Design the piston of an oil damper with a 28 mm bore, for 60,000 dampers a year. It sits on an 8 mm rod spigot, clamped with 9,400 N, and may be up to 12 mm long.

**Underneath:** a stack of spring shims, 20 mm across, clamped by a 10.3 mm spacer. In rebound, oil must go down through the piston and bend them open: 150 ml/s at 10 bar. A small leak must remain while they are shut.

**On top:** a light check disc, 25 mm across, with an opening out to 15.6 mm, guided by an 11 mm neck. In compression, oil must go up through the piston and lift it: 500 ml/s, losing less than 3 bar.

**Round it:** a split PTFE band, 5.5 mm wide and 0.8 mm thick, which slides on the bore and seals it. Pressure peaks at 90 bar.

Two rings of ports keep the two flows apart. Eight 2.4 mm holes at 7.2 mm radius lead down to the shims. Sixteen 1.6 mm holes at 10.8 mm radius lead up to the disc. These give 32 mm², so 500 ml/s runs at 16 m/s and loses about 2 bar.

On each face the ports open into ring galleries 0.8 mm deep, which spread the pressure under shims and disc. A land only 0.6 mm wide parts the galleries. A notch 1.5 mm wide and 0.4 mm deep crosses it under the shims as the steady leak.

All this runs along the axis, so the piston is pressed and sintered steel, with at least 1.5 mm of steel round each port. The band's groove can't be pressed and is turned: 5.9 mm wide, 26.25 mm across. The body is 27.6 mm across, so that the band touches the bore and the steel doesn't. It is 11 mm long. Both seats are ground flat.

The part in FreeCAD (millimetres):

```python
"""Piston."""

import math

import FreeCAD as App
import Part
from FreeCAD import Vector

SPIGOT_D = 8
BORE = 28
PLAY = 0.1
STACK_PLAY = 0.2
PISTON_D, PISTON_L, LAND_L = 27.6, 11, 1.5
BAND_T = 0.8
BAND_PLAY = 0.05
GROOVE_W = 5.9
SHIM_PORTS, SHIM_PORT_D, SHIM_PORT_R, SHIM_GALLERY_W = 8, 2.4, 7.2, 4
CHECK_PORTS, CHECK_PORT_D, CHECK_PORT_R, CHECK_GALLERY_W = 16, 1.6, 10.8, 2  # the check disc lifts at 0.15 bar
GALLERY_DEPTH = 0.8
PUNCH_DRAFT = 10
BLEED_W = 1.5
BLEED_DEPTH = 0.4
STACK_BORE = SPIGOT_D + STACK_PLAY
BAND_BORE = BORE - BAND_PLAY - 2 * BAND_T
GROOVE_D = BAND_BORE - PLAY


def ring(d, bore, length):
    """A washer or tube standing on z = 0."""
    return Part.makeCylinder(d / 2, length).cut(Part.makeCylinder(bore / 2, length))


def ports(length):
    """The centre hole, the inner ports that the shims shut, and the outer ports that the check disc shuts."""
    holes = [Part.makeCylinder(STACK_BORE / 2, length)]
    for count, d, r, start in (
        (SHIM_PORTS, SHIM_PORT_D, SHIM_PORT_R, 0),
        (CHECK_PORTS, CHECK_PORT_D, CHECK_PORT_R, 180 / CHECK_PORTS),
    ):
        for i in range(count):
            angle = math.radians(start + i * 360 / count)
            centre = Vector(r * math.cos(angle), r * math.sin(angle), 0)
            holes.append(Part.makeCylinder(d / 2, length, centre))
    return holes


def valve_plate(d, length):
    """Shims seat on z = 0, the check disc on top, on the narrow lands beside the ports' galleries. A notch bleeds past the shims."""
    plate = Part.makeCylinder(d / 2, length)
    inset = GALLERY_DEPTH * math.tan(math.radians(PUNCH_DRAFT))
    for r, width in ((SHIM_PORT_R, SHIM_GALLERY_W), (CHECK_PORT_R, CHECK_GALLERY_W)):
        for mouth, floor in ((0, GALLERY_DEPTH), (length, length - GALLERY_DEPTH)):
            profile = Part.makePolygon([
                Vector(r - width / 2, 0, mouth),
                Vector(r + width / 2, 0, mouth),
                Vector(r + width / 2 - inset, 0, floor),
                Vector(r - width / 2 + inset, 0, floor),
                Vector(r - width / 2, 0, mouth),
            ])
            gallery = Part.Face(profile).revolve(Vector(0, 0, 0), Vector(0, 0, 1), 360)
            plate = plate.cut(gallery)
    bleed = Part.makeBox(
        CHECK_PORT_R - SHIM_PORT_R, BLEED_W, BLEED_DEPTH, Vector(SHIM_PORT_R, -BLEED_W / 2, 0)
    )
    return plate.cut(bleed).cut(ports(length))


result = valve_plate(PISTON_D, PISTON_L).cut(
    ring(BORE, GROOVE_D, GROOVE_W).translated(Vector(0, 0, LAND_L))
)
Part.show(result)
```
